Needed: the piece that frees a transceiver from its cage's two side tabs, 50,000 a year. Datum: nose face's middle, x rearward, z up from the body's underside; millimetres, both sides alike.
- Nose: 17.2 wide, top z 9.7, 8.55 long.
- Body recess: z 1.3 to 6.9, floor y 8.6, ramping in from x 20.8 to y 7.85 at x 25.6. Shoulder face at x 26.5, its flat ending at y 8.975; behind it a notch 2.2 high, centred on z 4.1, to x 28.7. Body side y 9.175.
- Fixed pivots: 1.6 diameter, x 3.1, z 7.9.
- Handle: legs' inner faces y 9.25. Its 1.2 pins circle the pivots at radius 4.1, from 14° to 94° below the rearward horizontal.

The piece rests for the first 50°, then moves forward and lifts the tabs over the shoulders; closing returns it. A jammed latch puts 43 N on each pin. The handle's finger, front edge x 5.65 at z 1.6, should click shut.

Between the recess floor and the body side there is 0.575, so the piece is 0.5 stainless strip, folded into a bridge over the nose with an arm down each side. A progressive die makes it in one thickness.

Each cam slot is 1.4 wide. It follows the pin's arc for 50°, then runs straight down, so the last 30° move the slider 4.1 × (cos 64° - cos 94°) = 2.08, and the same slot pushes it back. Straight slots 1.7 wide guide it on the pivots.

The arms sink inward by 9° from x 21.8, so the tabs can drop in front of the shoulders. A wedge 1.9 high waits in the notch. Drawn forward, it rides out and lifts the tab about 0.3 clear. At 43 N the wedge strip carries 43 / (1.9 × 0.5) = 45 MPa of pull, plus bending at its folds, so a jammed latch must be tested. An embossed bump 0.2 high on each cheek holds the handle's finger.

CAD program (CadQuery, mm):

```python
"""Slider."""

from math import atan2, cos, degrees, hypot, radians, sin
import cadquery as cq

WIDTH = 18.35
SIDE = WIDTH / 2
PLAY = 0.1
NOSE_L, NOSE_SIDE, NOSE_TOP = 8.55, 8.6, 9.7
SHEET = 0.5
BEND_R = 0.5
PIVOT_X, PIVOT_Z = 3.1, 7.9
PIVOT_D = 1.6
CAM_R = 4.1
CAM_ANGLE = -14
CAM_SLOT = 1.4
DWELL, SWING = 50, 80  # the bail turns freely, then draws the slider
STROKE = CAM_R * (cos(radians(CAM_ANGLE - DWELL)) - cos(radians(CAM_ANGLE - SWING)))
SLIDER_X, SLIDER_TOP, CHEEK_END, CHEEK_FOOT = 1.2, NOSE_TOP + PLAY + SHEET, NOSE_L - PLAY, 0.1
BRIDGE_END, BRIDGE_NOTCH, BRIDGE_NOTCH_W, BRIDGE_MOUTH_W = 7.5, 1.7, 9, 12.8
ARM_Z, ARM_H, TIP_H = 4.1, 5.3, 1.9
KNEE_X, ARM_END = 21.8, 26.15
WEDGE = [(4.8, -9), (1.3, 40), (0.95, -20)]  # length and heading of the sunken end, the ramp and its return
NOTCH_END = 28.7
DETENT_X, DETENT_Z, DETENT_D, DETENT_H = 5.15, 1.6, 0.7, 0.2


def rounded(corners):
    """A polygon from corners (x, y, radius)."""
    outline = cq.Wire.makePolygon([cq.Vector(x, y, 0) for x, y, _ in corners], close=True)
    for x, y, radius in corners:
        if radius:
            corner = min(outline.Vertices(), key=lambda v: (v.Center() - cq.Vector(x, y, 0)).Length)
            outline = outline.fillet2D(radius, [corner])
    return cq.Sketch().face(outline)


def both_sides(corners):
    """Corners on the +y side, followed by their mirror images."""
    return corners + [(x, -y, radius) for x, y, radius in reversed(corners)]


ARM = [(ARM_END, ARM_Z - ARM_H / 2, 0.3), (ARM_END, ARM_Z - TIP_H / 2, 0.25), (NOTCH_END, ARM_Z - TIP_H / 2, 0)]
CHEEK = [(SLIDER_X, CHEEK_FOOT, 0.6), (7.9, CHEEK_FOOT, 0.4), (7.9, ARM_Z - ARM_H / 2, 0.25), *ARM,
         *[(x, 2 * ARM_Z - z, radius) for x, z, radius in reversed(ARM)],
         (CHEEK_END, ARM_Z + ARM_H / 2, 0.25), (CHEEK_END, 7.9, 0.5), (BRIDGE_END, 8.7, 0.5)]
BRIDGE_CUT = [(SLIDER_X, BRIDGE_MOUTH_W / 2, 1.5), (SLIDER_X + BRIDGE_NOTCH, BRIDGE_NOTCH_W / 2, 1.5)]


def side_plane():
    """The XZ plane, moved clear of the part's +y side."""
    return cq.Workplane("XZ", origin=(0, WIDTH, 0))


def round_pivot(radius, angle):
    """A point (x, z) at a radius and angle from the pivot."""
    return PIVOT_X + radius * cos(radians(angle)), PIVOT_Z + radius * sin(radians(angle))


def slider_slots():
    """The straight slot round the pivot, and the cam slot: an arc for the dwell, then a dog-leg that drives both ways."""
    straight = (
        side_plane()
        .moveTo(PIVOT_X + STROKE / 2, PIVOT_Z)
        .slot2D(STROKE + PIVOT_D + PLAY, PIVOT_D + PLAY)
        .extrude(2 * WIDTH)
    )
    start, middle, end = CAM_ANGLE, CAM_ANGLE - DWELL / 2, CAM_ANGLE - DWELL
    inner, outer = CAM_R - CAM_SLOT / 2, CAM_R + CAM_SLOT / 2
    tip_r, tip_angle = hypot(CAM_R, CAM_SLOT / 2), degrees(atan2(CAM_SLOT / 2, CAM_R))
    dwell = (
        side_plane()
        .moveTo(*round_pivot(outer, start))
        .threePointArc(round_pivot(outer, middle), round_pivot(outer, end))
        .threePointArc(round_pivot(tip_r, end - tip_angle), round_pivot(inner, end))
        .threePointArc(round_pivot(inner, middle), round_pivot(inner, start))
        .threePointArc(round_pivot(tip_r, start + tip_angle), round_pivot(outer, start))
        .close()
        .extrude(2 * WIDTH)
    )
    knee_x, knee_z = round_pivot(CAM_R, end)
    foot_z = PIVOT_Z - CAM_R
    dog_leg = (
        side_plane()
        .moveTo(knee_x, (knee_z + foot_z) / 2)
        .slot2D(knee_z - foot_z + CAM_SLOT, CAM_SLOT, 90)
        .extrude(2 * WIDTH)
    )
    return dwell.union(dog_leg).union(straight)


def channel(side, back, reach, x0, x1):
    """A U of sheet along x: its back's outside at z = back, its legs' outsides at y = +-side, ending at z = reach."""
    def block(inset, radius):
        return (
            cq.Workplane("XY", origin=(x0, 0, reach))
            .box(x1 - x0, 2 * (side - inset), back - inset - reach, centered=(False, True, False))
            .edges("|X and >Z")
            .fillet(radius)
        )
    return block(0, BEND_R + SHEET).cut(block(SHEET, BEND_R))


def strip_edge(path, headings, offset):
    """Corners of one edge of a bent strip, at an offset to the left of its middle line."""
    corners = []
    for i, (x, y) in enumerate(path):
        before, after = headings[max(i - 1, 0)], headings[min(i, len(headings) - 1)]
        turn, heading = after - before, radians((before + after) / 2)
        reach = offset / cos(radians(turn / 2))
        radius = 0
        if turn:
            radius = BEND_R + SHEET / 2 - (offset if turn > 0 else -offset)
        corners.append((x - reach * sin(heading), y + reach * cos(heading), radius))
    return corners


path = [(CHEEK_END, SIDE - SHEET / 2), (KNEE_X, SIDE - SHEET / 2)]
for length, heading in WEDGE:
    x, y = path[-1]
    path.append((x + length * cos(radians(heading)), y + length * sin(radians(heading))))
headings = [0] + [heading for _, heading in WEDGE]

# arms, with their sunken ends and wedges
arm = (
    cq.Workplane("XY", origin=(0, 0, ARM_Z - ARM_H / 2))
    .placeSketch(rounded(strip_edge(path, headings, SHEET / 2) + strip_edge(path, headings, -SHEET / 2)[::-1]))
    .extrude(ARM_H)
)
slider = channel(SIDE, SLIDER_TOP, CHEEK_FOOT, SLIDER_X, CHEEK_END).union(arm).union(arm.mirror("XZ"))

# outline from the side
outline = (
    side_plane()
    .placeSketch(rounded([(SLIDER_X, SLIDER_TOP, 0), *CHEEK, (BRIDGE_END, SLIDER_TOP, 0)]))
    .extrude(2 * WIDTH)
)
slider = slider.intersect(outline).cut(slider_slots())

# notch in the bridge
notch = (
    cq.Workplane("XY", origin=(0, 0, NOSE_TOP))
    .placeSketch(rounded(both_sides([(0, NOSE_SIDE - 1, 0), (SLIDER_X, NOSE_SIDE - 1, 0), *BRIDGE_CUT])))
    .extrude(2 * SHEET)
)
slider = slider.cut(notch)


def detent(wall, s):
    """A cone that stands outwards from y = s * wall."""
    return cq.Workplane(obj=cq.Solid.makeCone(
        DETENT_D / 2 + DETENT_H, DETENT_D / 2, DETENT_H,
        cq.Vector(DETENT_X, s * wall, DETENT_Z), cq.Vector(0, s, 0)))


for s in (-1, 1):  # embossed detents, which the bail's fingers ride over
    slider = slider.union(detent(SIDE, s)).cut(detent(SIDE - SHEET, s))

result = slider
```
